A robot's hollow iron base is closed from below by a steel cover, and the joint between them has to keep out dust and splashes (IP54).

- The cover is a flat disc, 332 mm across and 2 mm thick.
- Eight M5 screws hold it, evenly spaced on a 316 mm circle.
- The base's machined seat is flat. Its opening is about 297 mm across.
- The cover should sit 1 mm from the seat when tightened.
- Reducer grease may reach the joint.
- The cover comes off for work on the cables and goes back on.
- 400 a year.

The joint is flat and lightly loaded, so a sheet gasket does the work. Nitrile stands the grease. The sheet is 1.2 mm thick and is squeezed to the 1 mm gap, about 17%. The thin cover may bow between its screws, so the seal there is to be tested.

The outside is 332 mm, level with the cover's rim. The bore is 286 mm, so the ring reaches about 5 mm past the edge of the opening and covers the whole land even if it is laid slightly off centre. Eight holes of 5.5 mm let the M5 screws through and hold the ring in place during fitting. About 5 mm of rubber remains outside each hole.

The ring is laser-cut from sheet. At 400 a year that needs no cutting die, and a change of hole pattern costs nothing.

The part in FreeCAD (millimetres):

```python
"""Base gasket."""

import math

import FreeCAD as App
import Part
from FreeCAD import Vector

UP = Vector(0, 0, 1)
GASKET = 1.2
CLEAR = {3: 3.4, 4: 4.5, 5: 5.5, 6: 6.6, 8: 9, 10: 11, 12: 13.5, 16: 18}


def polar(radius, angle):
    return radius * math.cos(math.radians(angle)), radius * math.sin(math.radians(angle))


def disc(d, x=0, y=0):
    return Part.makeCylinder(d / 2, thickness, Vector(x, y, 0), UP)


FLOOR_D = 332
FLOOR_BORE = 286
FLOOR_PCD = 316
FLOOR_SCREWS = [polar(FLOOR_PCD / 2, 22.5 + 45 * k) for k in range(8)]

thickness = GASKET

holes = [disc(CLEAR[5], *p) for p in FLOOR_SCREWS]
result = disc(FLOOR_D).cut(holes + [disc(FLOOR_BORE)])
Part.show(result)
```
